A thyristor's gate is touched by a small spring-loaded pin. Please design the holder for pin and spring, 20,000 a year.

Datum: the chip's gate face, z up, mm. The holder stands in a 5.5 hole through a metal disc and strap that end at z 3.5. The pin is 1.2 across and 2 long below a head 3 across and 0.4 thick. In use its tip is at z 0. Before clamping it must stick out 0.7 further without falling out.

Above the head sits a coil spring 3 across, 2.4 long as fitted, pressing with 2.4 N. A flat contact pad, 4.4 across, closes the spring's upper end and needs a rim to rest on. A cap with a 5.4 bore, reaching from z 3.9 to above the pad, will be bonded on.

The place reaches 120 °C.

At 120 °C beside a chip, a tiny part with thin walls needs a stiff, heat-resistant plastic: PPS-GF40, injection moulded, with a straight pull.

Pin head and spring add up to z 4.8, so the rim is there and the pad closes the spring at its fitted length. The bore is 3.4 mm, which leaves a rim wide enough to carry the 4.4 mm pad by 0.5 mm all round.

The outside is 5.2 mm, 0.15 mm clear of the hole on each side. Its top 1.2 mm is straight for the bonded cap, and the rest has 1° of draft.

The floor is 0.8 mm thick and its top lies at z 1.3. The pin's head works at z 2, so it can drop exactly 0.7 mm before the floor catches it. The pin passes through a 1.4 mm hole. The underside stays 0.5 mm off the chip.

The model, in CadQuery:

```python
"""Contact cup."""

import math

import cadquery as cq

DRAFT = 1
RIB_DRAFT = 0.5
PLAY = 0.2
PIN_D = 1.2
PIN_L = 2
PIN_HEAD_H = 0.4
SPRING_L = 2.4
CUP_D, CUP_BORE, CUP_LIFT, SHELL = 5.2, 3.4, 0.5, 0.8
CAP_SKIRT = 1.2
SPRING_Z = PIN_L + PIN_HEAD_H
LUG_Z = SPRING_Z + SPRING_L

waist_z = LUG_Z - CAP_SKIRT
floor_z = CUP_LIFT + SHELL
hole_r = (PIN_D + PLAY) / 2
foot_r = CUP_D / 2 - (waist_z - CUP_LIFT) * math.tan(math.radians(DRAFT))
floor_r = CUP_BORE / 2 - (LUG_Z - floor_z) * math.tan(math.radians(RIB_DRAFT))

# Half section, turned about the Z axis
cup = (
    cq.Workplane("XZ")
    .polyline(
        [
            (hole_r, CUP_LIFT),
            (foot_r, CUP_LIFT),
            (CUP_D / 2, waist_z),
            (CUP_D / 2, LUG_Z),
            (CUP_BORE / 2, LUG_Z),
            (floor_r, floor_z),
            (hole_r, floor_z),
        ]
    )
    .close()
    .revolve(360, (0, 0, 0), (0, 1, 0))
)

result = cup
```
